Four of these plates per cart, 200 a year, pass the load of the drive wheels from their mounting pads into the two cross beams on either side. The beams' flat backs stand 620 mm apart, the deck's underside closes the top, the pad's upper face lies 145 mm below it, and a bearing housing pushes up with as much as 32 kN at 230 mm from the first beam. An M8 brake-release rod crosses the plate 420 mm from that beam and 75 mm below the deck, and a nut with an 18 mm flange is drawn against the plate. Three deck ribs, 10 mm thick and 80 mm deep, end square against the plate and are welded to it, with their middles 155, 310 and 465 mm from the first beam.

The plate fills the space between deck and pad, 620 × 145 mm, so it can be welded on all four edges.

Treated as a simple beam without help from deck or pad, it takes 32 × 0.230 × 0.390/0.620 = 4.6 kN m. In 10 mm plate the modulus is 10 × 145²/6 = 35 cm³, which gives about 130 MPa. S235 is enough.

The rod's hole is 12 mm wide. That leaves the M8 rod 2 mm all round for welding errors, while the nut's 18 mm flange still laps the edge by 3 mm and can't pull through.

Three pairs of 10 mm holes for cable ties lie 38 and 62 mm below the top edge, at 55, 310 and 565 mm from the first beam. No cable runs along this plate, and the middle pair lies right behind the end of the middle deck rib, whose two welds would meet the holes' edges and melt them away. All six tie holes must be left out before the plates are cut; only the rod's hole stays.

Laser cutting gives the outline and every hole in one pass, and there is nothing to bend.

CAD program (OpenSCAD, mm):

```openscad
// Wheel bay rib.

$fn = 96;

HEIGHT = 450;
PLATE = 10;
PAD = 25;
TOP = HEIGHT - PLATE;  // underside of the deck
CROSS_SECTION = [200, 75, 11];
WHEEL_BAY = 620;
AXLE_SETBACK = 230;
CROSS_Z = TOP - CROSS_SECTION[0] / 2;
GROMMET_OFF = 50;
CABLE_Z = CROSS_Z + GROMMET_OFF;
TIE_HOLE = 10;
TIE_SPAN = 24;
TIE_END = 55;
DRIVE_WHEEL = 350;
HOUSING_HIGH = 95;
MOTOR_OFFSET = 190;
AXLE_Z = DRIVE_WHEEL / 2;
DRIVE_PAD_Z = AXLE_Z + HOUSING_HIGH;
LEVER = 190;
ROD_HOLE = 12;

function tie_places(start, end) = [start + TIE_END, (start + end) / 2, end - TIE_END];

// A web between two cross beams, top edge on X.
module stringer(length, deep) {
    difference() {
        translate([0, -deep])
            square([length, deep]);
        for (x = tie_places(0, length), y = [-TIE_SPAN / 2, TIE_SPAN / 2])
            translate([x, CABLE_Z - TOP + y])
                circle(d = TIE_HOLE);  // bridges for cable ties
    }
}

RIB_DEEP = TOP - DRIVE_PAD_Z - PAD;
ROD_AT = [AXLE_SETBACK + MOTOR_OFFSET, AXLE_Z + LEVER - TOP];

linear_extrude(height = PLATE)
    difference() {
        stringer(WHEEL_BAY, RIB_DEEP);
        translate(ROD_AT)
            circle(d = ROD_HOLE);
    }
```
